This is the oil housing of a prosthetic knee's brake. Positions are ahead of and above the knee axis, in mm.

- A rotor with one 14 mm thick vane swings 150° inside: hub radius 13, tip radius 24, width 22.4. Oil reaches 330 bar behind it.
- Two covers close the sides: 50 mm pilots, M52 x 1 threads.
- A fork with 40 mm between its cheeks straddles the housing.
- It rocks 4° on an 8 mm pin at (28, -33), in two bushes 10 mm outside with 1 mm flanges, between walls 40.2 mm apart.
- At (3, -38) it stands on a 26 mm bumper round a 16 mm post, which stops it.
- Two M7 x 0.5 throttles at (28, -18), one from each side.
- A needle valve enters from below at 3 ahead, a 10.9 mm piston from the inner side at (15.2, -30).
- A lock hook on a shaft at (15, 34.5) pulls with 4.3 kN.
- Low mass matters; 1,500 a year.

Low mass and 330 bar point to aluminium 7075-T6, milled from solid, with the bores finished to size and the outside hard anodised. The body is 31 mm in radius and 37 mm wide, 1.5 mm clear of each cheek. Two shallow grooves leave three ribs on its back. Under them the wall is 6 mm, thick for a bore of 24 mm radius, and hoop stress at the bore is 33 x (30² + 24²) / (30² - 24²) = 150 MPa.

Corners see more. The chamber's root at the loaded end has a 7 mm radius, and the groove beside each cover's seat runs in with 1 mm. That groove is where fatigue should start.

Oil runs in four drillings from the front, later plugged. They fan out through a round boss, which keeps metal between the plugs. Grooves in the side faces lead to two check balls.

A half-round foot rests on the bumper. The pad in its middle slopes by 4°, so it lands flat on the post. A tooth on the rim takes the hook.

The model, in FreeCAD:

```python
"""Drum. The hydraulic housing: it rocks on the pivot and holds the chamber, the valves and their passages."""

import math
import FreeCAD as App
import Part
from FreeCAD import Vector

SIDES = (-1, 1)  # inner (medial) and outer side
GIVE = 4  # elastic stance flexion
DRUM_R, DRUM_HALF = 31, 18.5
RIB_GROOVE, RIB_DEPTH, RIB_ARC, RIB_RUN_OUT = (2, 11.5), 1, (88, 222), 10
DRUM_FRONT, NOSE_HEEL, DRUM_CORNER = 35.5, 8, 2.1
PIVOT = (28, -33)
LUG_R = 7.5
BUSH_D = 10
BUSH_BOSS_D = 13
BUSH_BOSS_Y = 19
STACK_X, FOOT_R, FOOT_Z, FOOT_ROOT = 3, 14.5, -38, -33
LANDING_R, LANDING_H = 8, 0.7  # a sloping pad that lands flat on the post at the end of the give
CHAMBER_R, HUB_R, WEB_HALF = 24, 13, 11.2  # 4.56 N m for each MPa
CHAMBER_ARC, HUB_ARC, CHAMBER_CORNER = (7, 213), (-5, 222), 4.2  # its ends at the wall and at the hub
REAR_CORNER = 7
COVER_PILOT = 50
COVER_THREAD = 52
COVER_GROOVE = 52.2
COVER_GLAND = (11.5, 14.1)
COVER_LAND = 14.55
COVER_ROOT = 1  # the groove for each cover's O-ring and back-up ring runs round into the cover's seat, at the root of the threaded rim
COVER_CORE = 50.92
COVER_THREAD_END = 15.55
THROTTLE = (28, -18)
VALVE_BORE, VALVE_LEAD = 5.2, 0.6  # a 60 degree cone leads each seal into its reamed bore
PORT_D, PORT_END, DRILLING_D = 3, 1.7, 3.1
THROTTLE_SEAT, THROTTLE_THREAD, THROTTLE_PITCH, THROTTLE_TAPPED, THROTTLE_CORED = 5.2, 7, 0.5, 13.55, 12.8
SEAT_DRILLING_Y, ROOM_DRILLING_Y = 2.8, 8.2
SEAT_PORT, ROOM_PORT, FEED_PORT = (7, THROTTLE[1]), (16.8, -10.7), (16.5, -15)
PLUG_BOSS_R, PLUG_BOSS_HALF = 11, 13.5  # the drillings fan out through a boss round the throttles, which keeps their plugs 0.6 d apart
STANCE_SEAT, STANCE_OUT = -19.7, -21.4  # the high pressure meets only the needle's tip
STANCE_PORT_D, SPRING_ROOM_D, SPRING_ROOM_TOP = 2.5, 9, -29.3
RETAINER_D = 11
RETAINER_T = 1.5
CHECK_R = 18.8
CHECK_BORE = 6.5
CHECK_DEPTH = 15.7
CHECK_ANGLE = {-1: -25, 1: 240}  # flexion ball on the inner side, extension ball on the outer
GROOVE_W, GROOVE_DEPTH = 3.2, 5.2
RESERVOIR, RESERVOIR_BORE, RESERVOIR_DEPTH = (15.2, -30), 11, 35
RESERVOIR_PLUG_D = 12
RESERVOIR_PLUG_T = 3
FEED_D, FEED_Y = 2, 5  # joins the reservoir to the low-pressure side, beyond the piston's skirt
FILL_SCREW = 5
FILL_CORE = 4.2
FILL_SEAT = -16
FILL_TAPPED = -18
PLUG_SEAT = 4
PLUG_L = 4
POST_TOP = FOOT_Z - LANDING_H - (PIVOT[0] - STACK_X) * math.sin(math.radians(GIVE))
LOCK = (15, 34.5)
HOOK_ANGLE = -44
HOOK_REACH = 12.4
TOOTH_TOP = 0.8
TOOTH_L = 3


def polar(r, angle, centre=(0, 0)):
    return (centre[0] + r * math.cos(math.radians(angle)), centre[1] + r * math.sin(math.radians(angle)))


def at_side(point, y=0):
    return Vector(point[0], y, point[1])


def outline(points, place=at_side):
    """A closed face. A third item is a point on the arc that leads to its point."""
    edges = []
    for a, b in zip(points, points[1:] + points[:1]):
        if len(b) == 3:
            edges.append(Part.Arc(place(a), place(b[2]), place(b)).toShape())
        else:
            edges.append(Part.LineSegment(place(a), place(b)).toShape())
    return Part.Face(Part.Wire(edges))


def prism(face, half):
    """Extrudes a face of the side view to both sides."""
    return face.translated(Vector(0, -half, 0)).extrude(Vector(0, 2 * half, 0))


def disc(centre, r, half, seam):
    """A cylinder across the side view. Its seam lies at the given angle, where other material covers it."""
    cylinder = Part.makeCylinder(r, 2 * half, at_side(centre, -half), Vector(0, 1, 0))
    return cylinder.rotated(at_side(centre), Vector(0, 1, 0), -seam)


def corners(shape, test):
    """The edges along Y of a prism whose point in the side view passes the test."""
    return [e for e in shape.Edges if abs(e.CenterOfMass.y) < 0.01 and test((e.CenterOfMass.x, e.CenterOfMass.z))]


def drilling(at, way, d, depth):
    return Part.makeCylinder(d / 2, depth, Vector(at), Vector(way))


CHECK = {s: polar(CHECK_R, CHECK_ANGLE[s]) for s in SIDES}
STANCE_IN = CHECK[1][1]
OIL_GROOVES = {1: [[polar(CHECK_R, CHAMBER_ARC[1] - 3), CHECK[1]], [FEED_PORT, CHECK[-1]]],
               -1: [[polar(CHECK_R, CHAMBER_ARC[0] + 3), CHECK[-1], ROOM_PORT], [SEAT_PORT, CHECK[1]]]}
DRILLINGS = [(at_side(THROTTLE, y) + (at_side(THROTTLE, y) - at_side(port, end)) * (PLUG_BOSS_R / math.dist(THROTTLE, port)), at_side(port, end))
             for y, port, end in [(-ROOM_DRILLING_Y, ROOM_PORT, -ROOM_DRILLING_Y), (-SEAT_DRILLING_Y, SEAT_PORT, -SEAT_DRILLING_Y),
                                  (SEAT_DRILLING_Y, (STACK_X + 1.5, STANCE_OUT), 0), (ROOM_DRILLING_Y, ROOM_PORT, ROOM_DRILLING_Y)]]
PLUG_DEPTH = PLUG_L + 0.3
FEED = (at_side(FEED_PORT, WEB_HALF - 1.5), at_side(RESERVOIR, FEED_Y))
COVER_BORE = [(COVER_GROOVE / 2 - COVER_ROOT, WEB_HALF),
              (COVER_GROOVE / 2, WEB_HALF + COVER_ROOT, polar(COVER_ROOT, -45, (COVER_GROOVE / 2 - COVER_ROOT, WEB_HALF + COVER_ROOT))),
              (COVER_GROOVE / 2, COVER_GLAND[1]), (COVER_PILOT / 2, COVER_GLAND[1]), (COVER_PILOT / 2, COVER_LAND),
              (COVER_CORE / 2, COVER_LAND), (COVER_CORE / 2, COVER_THREAD_END - 0.55), (COVER_THREAD / 2, COVER_THREAD_END), (COVER_THREAD / 2, DRUM_HALF)]
RETAINER_Y = DRUM_HALF - RETAINER_T
COLLAR_Z = FOOT_Z + RETAINER_T


def drum_body(half):
    """The ring, the nose that holds throttles and pivot, the flat over the foot, and the lock's tooth."""
    rear = STACK_X - FOOT_R
    ring = disc((0, 0), DRUM_R, half, -45)
    nose = prism(outline([(rear, 0), (rear, FOOT_ROOT), (NOSE_HEEL, FOOT_ROOT), (NOSE_HEEL, FOOT_Z), (PIVOT[0] - 5.5, FOOT_Z), polar(LUG_R, 240, PIVOT),
                          (DRUM_FRONT, PIVOT[1], polar(LUG_R, 300, PIVOT)), (DRUM_FRONT, THROTTLE[1] + 3.5), (DRUM_R - 3, -2)]), half)
    hook = [polar(y, HOOK_ANGLE + 90, polar(x, HOOK_ANGLE, LOCK))
            for x, y in ((HOOK_REACH, -7), (HOOK_REACH, TOOTH_TOP), (HOOK_REACH - TOOTH_L, TOOTH_TOP - 0.2), (HOOK_REACH - 8.5, -7))]
    tooth = prism(outline(hook), half)
    tooth = tooth.makeFillet(TOOTH_TOP, corners(tooth, lambda p: math.dist(p, hook[1]) < 0.01))
    body = ring.multiFuse([nose, tooth]).removeSplitter()
    roots = corners(body, lambda p: abs(math.hypot(*p) - DRUM_R) < 0.01 and min(abs(p[0]), abs(p[1])) > 1)
    return body.makeFillet(DRUM_CORNER, roots + corners(body, lambda p: math.dist(p, (NOSE_HEEL, FOOT_ROOT)) < 0.01))


def plug_boss():
    boss = drum_body(PLUG_BOSS_HALF).fuse(disc(THROTTLE, PLUG_BOSS_R, PLUG_BOSS_HALF, 180)).removeSplitter()
    return boss.makeFillet(DRUM_CORNER, corners(boss, lambda p: abs(math.dist(p, THROTTLE) - PLUG_BOSS_R) < 0.01 and abs(p[1] - THROTTLE[1]) > 1))


def foot():
    """The boss that stands on the bumper."""
    r = FOOT_R - 0.1
    face = outline([(NOSE_HEEL + 1, -r), (NOSE_HEEL + 1, r), (STACK_X, r), (STACK_X, -r, (STACK_X - r, 0))], lambda p: Vector(p[0], p[1], FOOT_Z))
    return face.extrude(Vector(0, 0, FOOT_ROOT - FOOT_Z + 1))


def landing():
    rear, front = [(STACK_X + s * LANDING_R, FOOT_Z - LANDING_H - s * LANDING_R * math.tan(math.radians(GIVE))) for s in SIDES]
    pad = prism(outline([rear, front, (front[0], FOOT_ROOT), (rear[0], FOOT_ROOT)]), FOOT_R)
    return pad.common(drilling((STACK_X, 0, FOOT_ROOT), (0, 0, -1), 2 * LANDING_R - 0.2, FOOT_R))


def chamber():
    room = prism(outline([(0, 0), polar(HUB_R, HUB_ARC[0]), polar(CHAMBER_R, CHAMBER_ARC[0]),
                          (*polar(CHAMBER_R, CHAMBER_ARC[1]), polar(CHAMBER_R, sum(CHAMBER_ARC) / 2)), polar(HUB_R, HUB_ARC[1])]), DRUM_HALF)
    room = room.makeFillet(CHAMBER_CORNER, corners(room, lambda p: p[0] > HUB_R))
    room = room.makeFillet(REAR_CORNER, corners(room, lambda p: p[0] < -HUB_R))
    return room.fuse(disc((0, 0), HUB_R, DRUM_HALF, 90)).removeSplitter()


def lead_in(mouth, way, d=VALVE_BORE):
    return Part.makeCone(d / 2 + VALVE_LEAD * math.tan(math.radians(30)), d / 2, VALVE_LEAD, Vector(mouth), Vector(way))


def rib_groove(s):
    """One of the two shallow grooves that leave three ribs on the drum's back. It runs out along a straight tangent at both ends."""
    low, high = RIB_GROOVE
    shape = [(-RIB_DEPTH - 0.5, low - 0.5), (0, low + RIB_DEPTH), (0, high - RIB_DEPTH), (-RIB_DEPTH - 0.5, high + 0.5)]
    sections = []
    for back, y in shape:
        root = DRUM_R - RIB_DEPTH - back
        start, end = polar(root, RIB_ARC[0]), polar(root, RIB_ARC[1])
        run_in, run_out = polar(RIB_RUN_OUT, RIB_ARC[0] - 90, start), polar(RIB_RUN_OUT, RIB_ARC[1] + 90, end)
        section = outline([run_in, start, (*end, polar(root, sum(RIB_ARC) / 2)), run_out, polar(20, RIB_ARC[1], run_out), polar(120, sum(RIB_ARC) / 2),
                           polar(20, RIB_ARC[0], run_in)], lambda p: at_side(p, s * y))
        sections.append(section.OuterWire)
    return Part.makeLoft(sections, True, True)


def oil_groove(a, b, s):
    """A round-ended slot from a to b in the web's face."""
    r = GROOVE_W / 2
    angle = math.degrees(math.atan2(b[1] - a[1], b[0] - a[0]))
    slot = outline([polar(r, angle - 90, b), (*polar(r, angle + 90, b), polar(r, angle, b)),
                    polar(r, angle + 90, a), (*polar(r, angle - 90, a), polar(r, angle + 180, a))], lambda p: at_side(p, s * WEB_HALF))
    return slot.extrude(Vector(0, -s * GROOVE_DEPTH, 0))


drum = drum_body(DRUM_HALF).fuse(plug_boss()).removeSplitter()
drum = drum.fuse(foot()).removeSplitter()
drum = drum.fuse(landing()).removeSplitter()
drum = drum.cut(chamber())
drum = drum.fuse(drilling(at_side(PIVOT, -BUSH_BOSS_Y), (0, 1, 0), BUSH_BOSS_D, 2 * BUSH_BOSS_Y)).removeSplitter()
holes = [drilling(at_side(PIVOT, -BUSH_BOSS_Y), (0, 1, 0), BUSH_D, 2 * BUSH_BOSS_Y)]
for s in SIDES:
    inward = (0, -s, 0)
    cover = outline([(0, WEB_HALF), *COVER_BORE, (0, DRUM_HALF)], lambda p: Vector(p[0], s * p[1], 0))
    drum = drum.cut(cover.revolve(Vector(0, 0, 0), Vector(0, 1, 0), 360))
    drum = drum.cut(rib_groove(s))
    mouth = at_side(THROTTLE, s * DRUM_HALF)
    holes += [drilling(mouth, inward, d, DRUM_HALF - y) for d, y in ((RETAINER_D, RETAINER_Y), (THROTTLE_THREAD, THROTTLE_TAPPED), (THROTTLE_THREAD - THROTTLE_PITCH, THROTTLE_CORED),
                                                                   (VALVE_BORE, THROTTLE_SEAT))]
    # the port's seam faces along X, where the seat's drilling opens the wall
    holes += [drilling(mouth, inward, PORT_D, DRUM_HALF - PORT_END).rotated(mouth, Vector(0, 1, 0), 90)]
    holes += [lead_in(at_side(THROTTLE, s * THROTTLE_CORED), inward), drilling(at_side(CHECK[s], s * WEB_HALF), inward, CHECK_BORE, CHECK_DEPTH),
              drilling(at_side(CHECK[s], s * WEB_HALF), inward, PORT_D, 2 * WEB_HALF)]
    for run in OIL_GROOVES[s]:
        holes += [oil_groove(a, b, s) for a, b in zip(run, run[1:])]
for mouth, end in DRILLINGS:
    inward = (end - mouth).normalize()
    holes += [drilling(mouth - inward, inward, PLUG_SEAT, PLUG_DEPTH + 1), drilling(mouth, inward, DRILLING_D, (end - mouth).Length)]
holes += [drilling((STACK_X, 0, POST_TOP), (0, 0, 1), d, top - POST_TOP)
          for d, top in ((RETAINER_D, COLLAR_Z), (SPRING_ROOM_D, SPRING_ROOM_TOP), (VALVE_BORE, STANCE_SEAT), (STANCE_PORT_D, STANCE_IN + 0.5))]
holes += [drilling((x, 0, STANCE_IN), (-1, 0, 0), d, DRUM_R + x) for d, x in ((FILL_SCREW, FILL_TAPPED), (FILL_CORE, FILL_SEAT), (DRILLING_D, STACK_X + 1.5))]
holes += [drilling(at_side(RESERVOIR, -DRUM_HALF), (0, 1, 0), d, depth) for d, depth in ((RESERVOIR_PLUG_D, RESERVOIR_PLUG_T), (RESERVOIR_BORE, RESERVOIR_DEPTH))]
holes += [lead_in(at_side(RESERVOIR, RESERVOIR_PLUG_T - DRUM_HALF), (0, 1, 0), RESERVOIR_BORE)]
holes += [lead_in((STACK_X, 0, SPRING_ROOM_TOP), (0, 0, 1)), drilling(at_side(SEAT_PORT, -WEB_HALF), (0, 1, 0), PORT_D, WEB_HALF - PORT_END),
          drilling(FEED[0], FEED[1] - FEED[0], FEED_D, (FEED[1] - FEED[0]).Length)]
for hole in holes:
    drum = drum.cut(hole)

result = drum.removeSplitter()
Part.show(result)
```
